We need a cover for the middle of a steering wheel, hiding the nut yet removable for service. It should go on by hand, without tools or screws, and must not rattle on rough ground.

Take heights from the underside of the wheel's steel hub. The hub is 30 mm in diameter and 40 mm high, with a groove 28.4 mm across from 33 to 37 mm. The nut's flange is 26 mm across, and the shaft's end reaches 57 mm. Round the hub, the wheel's foam has a 48 mm well and a deck at 52 mm. The foam's outline at 42 mm is about 158 × 129 mm. Three foam necks cross it, left, right and bottom, each 32 mm wide with its top at 56 mm.

People will lean on it with a palm. Sun, mud and washing; 20,000 a year.

Polypropylene suits a snap-on cover: it flexes without cracking and stands washing. The plain grade turns brittle in the sun, so it must be a UV-stabilised one, which the model doesn't yet specify. It is injection moulded with 2.5 mm walls and draft all round.

A collar slides over the hub, and two small bars on it spring 0.7 mm into the groove. A window above each bar lets a slide in the mould form the catch. A tapered mouth spreads the bars on the way in. On the way out the hub has to spread them: their tops are square and can't be reached from outside, and the groove's upper side is square too and overlaps them by 0.7 mm, so as drawn the cover does not come off for service undamaged. The hub's designer is therefore asked to turn the groove's upper side, before the cover is made, to a slope, from 28.4 mm across at 36.9 mm to 30 mm across at 38.3 mm. The bars' tops, at 37 mm, then meet the foot of that slope, and a firm pull, with fingertips or a plastic wedge pressed into the foam under the skirt's edge, spreads the bars again.

The openings over the three necks are 0.3 mm too low for the foam. The squeezed foam pushes the cover up against its catches, which stops rattle.

The roof is slightly crowned, near 63 mm, with a raised band at each end, and clears the shaft's end. A broad flat moulding would warp as it cools, so eight ribs, 1.6 mm thick, run from skirt to skirt. They end 0.5 mm above the foam's deck, so a leaning palm seats the cover there before it bends far.

The model, in FreeCAD:

```python
"""Centre cover."""

import math
import FreeCAD as App
import Part
from FreeCAD import Vector

HUB_D = 30
HUB_L = 40
HUB_GROOVE_Z = (33, 37)  # its upper side, still square, must slope to spread the bars on the way out
SEAM_Z = 42
POD = [(0, 51, 250), (44, 46, 120), (79, 36, 8), (79, -17, 8), (25, -48, 14), (22, -79, 8)]
SPOKE_ROOT = 82
DECK_Z = 52
COVER_WALL = 2.5
COVER_SQUEEZE = 0.3
COVER_RIB_T, COVER_RIB_Z, COVER_RIBS_X, COVER_RIBS_Y = 1.6, DECK_Z + 0.5, (-66, -30, 30, 66), (-62, -44, -24, 24)
SNAP, SNAP_T, SNAP_L, SNAP_W = 0.7, 1.2, 3.5, 11
COVER_TOP, COVER_CROWN, COVER_STEP, NECK_W, NECK_Z = 63, 800, 52, 32, (39.5, 56)
Z_AXIS = Vector(0, 0, 1)


def outline(corners, inset, z):
    """A closed wire through corners (x, y, radius), drawn anticlockwise."""
    arcs = []
    for before, corner, after in zip(corners[-1:] + corners[:-1], corners, corners[1:] + corners[:1]):
        radius = corner[2]
        point = Vector(corner[0], corner[1], z)
        back = (Vector(before[0], before[1], z) - point).normalize()
        ahead = (Vector(after[0], after[1], z) - point).normalize()
        inward = (back + ahead).normalize()
        half = back.getAngle(ahead) / 2
        reach = radius / math.tan(half)
        centre = point + inward * (radius / math.sin(half))
        # an inset tightens the outer corners and widens the inner ones
        scale = 1 - inset / radius if ahead.cross(back).z > 0 else 1 + inset / radius
        points = (point + back * reach, centre - inward * radius, point + ahead * reach)
        arcs.append([centre + (p - centre) * scale for p in points])
    edges = []
    for previous, arc in zip(arcs[-1:] + arcs[:-1], arcs):
        edges.append(Part.LineSegment(previous[2], arc[0]).toShape())
        edges.append(Part.Arc(*arc).toShape())
    return Part.Wire(edges)


def pod(inset, z):
    """The outline of the wheel's centre."""
    return outline(POD[::-1] + [(-x, y, r) for x, y, r in POD[1:]], inset, z)


def face_xz(profile, y=0):
    """A face through the points (x, z) of a profile."""
    points = [Vector(x, y, z) for x, z in profile]
    return Part.Face(Part.makePolygon(points + points[:1]))


def prism(profile, start, end):
    """A profile of points (x, z), extruded along y from start to end."""
    return face_xz(profile, start).extrude(Vector(0, end - start, 0))


def cover_pad(inset, taper, crown_z):
    """A tapered pad with a crowned top and a rounded rim."""
    bottom, height = SEAM_Z + 0.3, COVER_TOP - SEAM_Z + 2
    top_inset = inset[0] + height * math.tan(math.radians(taper))
    pad = Part.makeLoft([pod(inset[0], bottom), pod(top_inset, bottom + height)], True, True)
    crown = Part.makeSphere(COVER_CROWN - inset[1], Vector(0, 0, crown_z - COVER_CROWN), Vector(0, -1, 0))
    pad = pad.common(crown)
    rim = [edge for face in pad.Faces if isinstance(face.Surface, Part.Sphere) for edge in face.Edges]
    return pad.makeFillet(3.4 - inset[1], rim)


def cover_body(inset):
    """The cover's outside, or the room inside it: a crowned pad with a raised band at each end."""
    reach = COVER_STEP + 0.7 * inset
    middle = prism([(-reach + 1, 40), (reach - 1, 40), (reach + 2, 75), (-reach - 2, 75)], -100, 100)
    bands = cover_pad((inset, inset), 3, COVER_TOP + 1.5).cut(middle)
    return cover_pad((inset + 0.2, inset), 8, COVER_TOP).fuse(bands).removeSplitter()


def snap_collar():
    """A collar that fits over the hub; the bars under its two windows spring into the hub's groove."""
    r, tip = HUB_D / 2 + 0.15, HUB_GROOVE_Z[1] - SNAP_L
    height = COVER_TOP - COVER_WALL - tip
    draft = height * math.tan(math.radians(0.6))
    flat = HUB_D / 2 - SNAP
    bore = Part.makeCone(r, r - draft, height, Vector(0, 0, tip)).common(
        prism(
            [(-flat, tip), (flat, tip), (flat - draft, tip + height), (-flat + draft, tip + height)],
            -HUB_D,
            HUB_D,
        )
    )
    windows = Part.makeBox(
        2 * HUB_D, SNAP_W, HUB_L - HUB_GROOVE_Z[1], Vector(-HUB_D, -SNAP_W / 2, HUB_GROOVE_Z[1])
    )
    collar = face_xz([
        (0, tip + SNAP_L),
        (r - 1.2, tip + SNAP_L),
        (r + 0.3, tip),  # lead-in
        (r + SNAP_T, tip),
        (r + SNAP_T + 0.25, tip + height),
        (0, tip + height),
    ]).revolve(Vector(0, 0, 0), Z_AXIS, 360)
    return collar.cut(bore).cut(windows)


def cover_ribs():
    """Ribs from skirt to skirt, which keep the cover from warping as it cools."""
    top = COVER_RIB_T / 2
    foot = top - (COVER_TOP - COVER_RIB_Z) / math.tan(math.radians(89))
    ribs = []
    for turn, places in ((0, COVER_RIBS_X), (90, COVER_RIBS_Y)):
        for place in places:
            profile = [
                (place - foot, COVER_RIB_Z),
                (place + foot, COVER_RIB_Z),
                (place + top, COVER_TOP),
                (place - top, COVER_TOP),
            ]
            ribs.append(prism(profile, -SPOKE_ROOT, SPOKE_ROOT).rotated(Vector(0, 0, 0), Z_AXIS, turn))
    return ribs[0].multiFuse(ribs[1:]).removeSplitter()


def make_centre_cover():
    cover = cover_body(0).cut(cover_body(COVER_WALL).cut(cover_ribs()))
    height = NECK_Z[1] - COVER_SQUEEZE - SEAM_Z
    foot = (NECK_W + 2) / 2
    top = foot - height / math.tan(math.radians(88))
    neck = prism(
        [(-foot, SEAM_Z), (foot, SEAM_Z), (top, SEAM_Z + height), (-top, SEAM_Z + height)],
        -SPOKE_ROOT - 1,
        -SPOKE_ROOT + 13,
    )
    for turn in (90, -90, 0):  # it straddles the spokes' necks, and presses into their foam
        cover = cover.cut(neck.rotated(Vector(0, 0, 0), Z_AXIS, turn))
    return cover.fuse(snap_collar()).removeSplitter()


result = make_centre_cover()
Part.show(result)
```
